- Hides the wheel screw of a robotic mower and keeps cut grass out of the wheel.
- 40,000 a year, two per mower.
- Datum: the wheel's axis, with z outward from the inner edge of the wheel's rim.
- The wheel has a round recess, 156.6 mm across. Its floor is at z = 20 and its edge at z = 38. The corner between floor and wall has a radius of 1.2 mm.
- Five slots, 11 mm wide and 72° apart, pass through the floor at the recess wall and reach 4.5 mm inward from it. Behind each, at z = 17, is a ledge 0.9 mm deep.
- The screw's head reaches z = 33.9 within a washer of 15 mm.
- It must not stand out past z = 43, where the mower's body ends.
- Pushed on by hand; comes off with a screwdriver when the wheel is changed.
- Sun, rain, and brushing along hedges and kerbs.

The slots and ledges call for snap hooks, so the trim is one moulding. ASA keeps its colour in the sun and is tough enough to flex.

It is a 2 mm shell with 0.2 mm of play in the recess. The face stands at z = 40, which clears the screw head by about 4 mm. Five pockets sink to z = 30 and leave spokes between them, which stiffen the wide face.

Each hook is 10 mm wide and catches 0.6 mm under its ledge. On its own it would be too short to bend, so slits on both sides run up the skirt to z = 31. About 14.7 mm then flexes: 1.5 × 2 × 0.6 / 14.7² = 0.8% strain. The backs slope at 45°, so the hooks let go when prised.

A notch 8 mm wide in the edge, midway between two hooks, takes the screwdriver. A flat 0.5 mm deep on the skirt keeps the gate's mark off the wheel.

The part in FreeCAD (millimetres):

```python
"""Wheel trim."""

import math
import FreeCAD as App
import Part
from FreeCAD import Vector

FINE_DRAFT, SHUT_DRAFT = 0.6, 3  # the last where one half of a mould shuts on the other
WHEEL_W = 38
RING_R = 78.3
WEB_Z = (17, 20)
SPOKES = 5
SPOKE_W = 24
TRIM_T = 2
TRIM_Z = 40
POCKET_R = (25, 69)
POCKET_FLOOR_Z = 30
TAB_W, BARB, SLIT_W, SLIT_Z = 10, 0.6, 2.5, 31
TRIM_FLAT = 0.5  # on its skirt, so that the gate clears the wheel
PRY_NOTCH, PRY_Z = (8, 3.5), 33  # for a screwdriver's blade

ORIGIN, X, Y, Z = Vector(0, 0, 0), Vector(1, 0, 0), Vector(0, 1, 0), Vector(0, 0, 1)


def round_about(shape, count):
    """Copies of a shape evenly spaced about z."""
    return [shape.rotated(ORIGIN, Z, 360 * k / count) for k in range(count)]


def turned(*points):
    """A profile of (radius, z) points, revolved about z."""
    profile = [Vector(r, 0, z) for r, z in points]
    return Part.Face(Part.makePolygon(profile + profile[:1])).revolve(ORIGIN, Z, 360)


def polar(radius, angle):
    """A point in plan, its angle in degrees."""
    return Vector(radius * math.cos(math.radians(angle)), radius * math.sin(math.radians(angle)), 0)


def outline(arcs, z):
    """A closed wire of (centre, radius, start, end) arcs, with lines across the gaps between them."""
    up = Vector(0, 0, z)
    runs = [[c + polar(r, a) + up for a in (start, (start + end) / 2, end)] for c, r, start, end in arcs]
    edges = []
    for run, following in zip(runs, runs[1:] + runs[:1]):
        edges.append(Part.Arc(*run).toShape())
        if run[2].distanceToPoint(following[0]) > 1e-6:
            edges.append(Part.LineSegment(run[2], following[0]).toShape())
    return Part.Wire(edges)


def pad(size, radius, z, grow=0.0):
    """A rectangle with round corners."""
    x, y = size[0] / 2 - radius, size[1] / 2 - radius
    centres = [Vector(x, y, 0), Vector(-x, y, 0), Vector(-x, -y, 0), Vector(x, -y, 0)]
    return outline([(c, radius + grow, 90 * k, 90 * k + 90) for k, c in enumerate(centres)], z)


def pocket_plan(z, grow=0.0):
    """The pocket between the first two spokes, with round corners."""
    corner = 1.5
    inner, outer = POCKET_R[0] + corner, POCKET_R[1] - corner  # where the corners have their centres
    aside = SPOKE_W / 2 + corner
    a = math.degrees(math.asin(aside / outer))
    b = math.degrees(math.asin(aside / inner))
    step = 360 / SPOKES
    return outline([
        (polar(outer, a), corner + grow, -90, a),
        (ORIGIN, POCKET_R[1] + grow, a, step - a),
        (polar(outer, step - a), corner + grow, step - a, step + 90),
        (polar(inner, step - b), corner + grow, step + 90, step + 180 - b),
        (ORIGIN, POCKET_R[0] - grow, step - b, b),
        (polar(inner, b), corner + grow, 180 + b, 270),
    ], z)


def rib(x0, x1, y, z0, z1, thick=2, draft=FINE_DRAFT):
    """A drafted rib along x, rooted at z0."""
    ends = []
    for z in (z0, z1):
        inset = abs(z - z0) * math.tan(math.radians(draft))
        xa, xb, half = x0 + inset, x1 - inset, thick / 2 - inset
        ends.append(Part.makePolygon([
            Vector(xa, y - half, z), Vector(xb, y - half, z),
            Vector(xb, y + half, z), Vector(xa, y + half, z), Vector(xa, y - half, z),
        ]))
    return Part.makeLoft(ends, True, True)


def sideways(points, half_width):
    """A side profile of (y, z) points, extruded to both sides."""
    profile = [Vector(-half_width, y, z) for y, z in points]
    return Part.Face(Part.makePolygon(profile + profile[:1])).extrude(Vector(2 * half_width, 0, 0))


def trim_body(depth=0.0):
    """The wheel trim with its pockets between five spokes, or the room at a depth within it."""
    r, low = RING_R - 0.2 - depth, WEB_Z[1] - depth
    foot = [(r, low)] if depth else [(r - 1, low), (r, low + 1)]  # the chamfer clears the wheel's corner
    body = turned((0, low), *foot, (r - 0.25, WHEEL_W - 1.6 - depth), (r - 1.2, WHEEL_W - 0.8 - depth), (POCKET_R[0] - 6, TRIM_Z - depth), (0, TRIM_Z - depth))
    body = body.cut(sideways([(r - TRIM_FLAT, low), (r + 1, low), (r + 1, TRIM_Z), (r - TRIM_FLAT - 0.25, TRIM_Z)], SPOKE_W))

    floor, top = POCKET_FLOOR_Z - depth, TRIM_Z + 1
    flare = (top - floor) * math.tan(math.radians(12))
    pocket = Part.makeLoft([pocket_plan(floor, depth), pocket_plan(top, depth + flare)], True, True)
    pocket = pocket.makeFillet(TRIM_T / 2 + depth, [e for e in pocket.Edges if e.CenterOfMass.z < floor + 0.01])
    for tool in round_about(pocket, SPOKES):
        body = body.cut(tool)
    body = body.removeSplitter()
    if depth:
        # The pockets' rims
        rims = [
            e for e in body.Edges
            if e.Vertexes and all(
                v.Z > POCKET_FLOOR_Z + 4 and POCKET_R[0] - 5 < math.hypot(v.X, v.Y) < POCKET_R[1] + 5
                for v in e.Vertexes
            )
        ]
        body = body.makeFillet(TRIM_T / 2, rims)
    return body


def trim_slits():
    """One on either side of each hook, so that it springs."""
    aside = (TAB_W + SLIT_W) / 2 + 0.3
    return [slit for y in (aside, -aside) for slit in round_about(rib(RING_R - 4, RING_R + 1, y, WEB_Z[1] - 1, SLIT_Z, SLIT_W, SHUT_DRAFT), SPOKES)]


def pry_notch():
    """In the trim's edge, midway between two hooks."""
    width, depth = PRY_NOTCH
    return rib(RING_R - depth, RING_R + 1, 0, PRY_Z, TRIM_Z, width, -3).rotated(ORIGIN, Z, -180 / SPOKES)


r, catch = RING_R - 0.2, WEB_Z[0] - 0.1
trim = trim_body().cut(trim_body(TRIM_T))

# A shallow flute along each spoke, and a ring round the hub.
flute = Part.makeLoft([
    pad((38, 7), 3, TRIM_Z - 2.1),
    pad((38, 7), 3, TRIM_Z + 2, 4.1 * math.tan(math.radians(20))),
], True, True)
flute = flute.rotated(ORIGIN, Y, 2.7).translated(X * (sum(POCKET_R) / 2 + 2))
for tool in round_about(flute, SPOKES):
    trim = trim.cut(tool)
trim = trim.cut(turned((15, TRIM_Z + 1), (15.5, TRIM_Z - 0.5), (16.3, TRIM_Z - 0.5), (16.8, TRIM_Z + 1)))

# Five hooks whose backs slope at 45 degrees, their slits, and the notch to prise it off by
hook = turned((r - 1.9, WEB_Z[1] + 1), (r - 0.1, WEB_Z[1] + 1), (r - 0.1, catch + 0.3), (RING_R + BARB, catch - BARB), (RING_R + BARB, catch - 1.2), (r - 0.6, catch - 4), (r - 1.7, catch - 4))
hook = hook.common(rib(r - 5, r + 5, 0, WEB_Z[1] + 1, catch - 5, TAB_W)).removeSplitter()
trim = trim.multiFuse(round_about(hook, SPOKES)).removeSplitter()
for tool in [*trim_slits(), pry_notch()]:
    trim = trim.cut(tool)

result = trim.removeSplitter()
Part.show(result)
```
